- The core of a printed nylon propeller's hub. It passes torque and thrust between shaft and hub.
- Datum: the shaft's shoulder, x aft.
- Shaft: Ø9.98 from x = 0 to 38, then an M8 stud. A key 3 mm wide lies from x = 4 to 20, its top 6.2 mm from the axis.
- A Ø24 washer and a nut, tightened to 10 N m, clamp the core against the shoulder. The nylon must not be clamped.
- Hub: x = 0 to 40, tapering from Ø54 to Ø40.
- Torque 6.7 N m at most, both ways. Thrust ahead pushes the hub toward x = 0.
- Always in sea water.
- 12 a year.

Nylon creeps under a tight nut and would wear at a small key, so steel takes both loads and spreads them before they reach the hub. In sea water that means 316. It is turned and reamed in one chucking, so bore and outside run true.

The length is 40.5 mm. That's 2.5 mm past the shaft's step and 0.5 mm past the hub, so the washer presses on steel alone. The nut pulls with about 6 kN, or 30 MPa in the sleeve.

The key bears over 13 × 1.2 mm: 6.7 N m at 5 mm radius gives 86 MPa, fine for steel. The keyway is broached right through.

Outside, the sleeve is 20 mm thick with two flats 16 mm apart and 37.5 mm long. The sleeve is bonded in; without the bond, the flats still drive the hub at about 7 MPa. A flange, 36 × 3 mm, at the front takes the thrust ahead.

The model, in FreeCAD:

```python
"""Drive sleeve. Takes the key's load and the nut's, and drives the nylon hub by two long flats.

X runs aft along the shaft's axis. The shaft's shoulder, the brief's x = 0, lies at x = 180 here.
"""

import FreeCAD as App
import Part
from FreeCAD import Vector

EDGE = 0.5  # usual chamfer
AFT = Vector(1, 0, 0)
SHAFT_X = (33, 62, 180, 218, 234)  # front end, rotor's shoulder, propeller's shoulder, stud, aft end
DRIVE_SLEEVE_D = 20
DRIVE_SLEEVE_FLATS = 16
DRIVE_SLEEVE_L = 40.5
DRIVE_FLANGE_D = 36
DRIVE_FLANGE_T = 3
SHAFT_END_D = 10
KEY_W = 3
KEYWAY_R = 6.4


def cut_flats(shape, across, start, end):
    for y in (-across / 2 - 10, across / 2):
        shape = shape.cut(Part.makeBox(end - start, 10, 40, Vector(start, y, -20)))
    return shape.removeSplitter()


def cut_keyed_bore(shape, start, end):
    shape = shape.cut(Part.makeCylinder(SHAFT_END_D / 2, end - start, Vector(start, 0, 0), AFT))
    return shape.cut(Part.makeBox(end - start, KEY_W, KEYWAY_R, Vector(start, -KEY_W / 2, 0)))


DRIVE_SLEEVE_X = (SHAFT_X[2], SHAFT_X[2] + DRIVE_FLANGE_T, SHAFT_X[2] + DRIVE_SLEEVE_L)


def drive_sleeve_outside():
    (front, shoulder, back), flange, r = DRIVE_SLEEVE_X, DRIVE_FLANGE_D / 2, DRIVE_SLEEVE_D / 2
    return [(front, flange), (shoulder, flange), (shoulder, r), (back - EDGE, r), (back, r - EDGE)]


front, shoulder, back = DRIVE_SLEEVE_X
points = [Vector(x, y, 0) for x, y in [(front, 0), *drive_sleeve_outside(), (back, 0), (front, 0)]]
sleeve = Part.Face(Part.makePolygon(points)).revolve(Vector(0, 0, 0), AFT, 360)
sleeve = cut_flats(sleeve, DRIVE_SLEEVE_FLATS, shoulder, back)
sleeve = cut_keyed_bore(sleeve, front, back)

result = sleeve
Part.show(result)
```
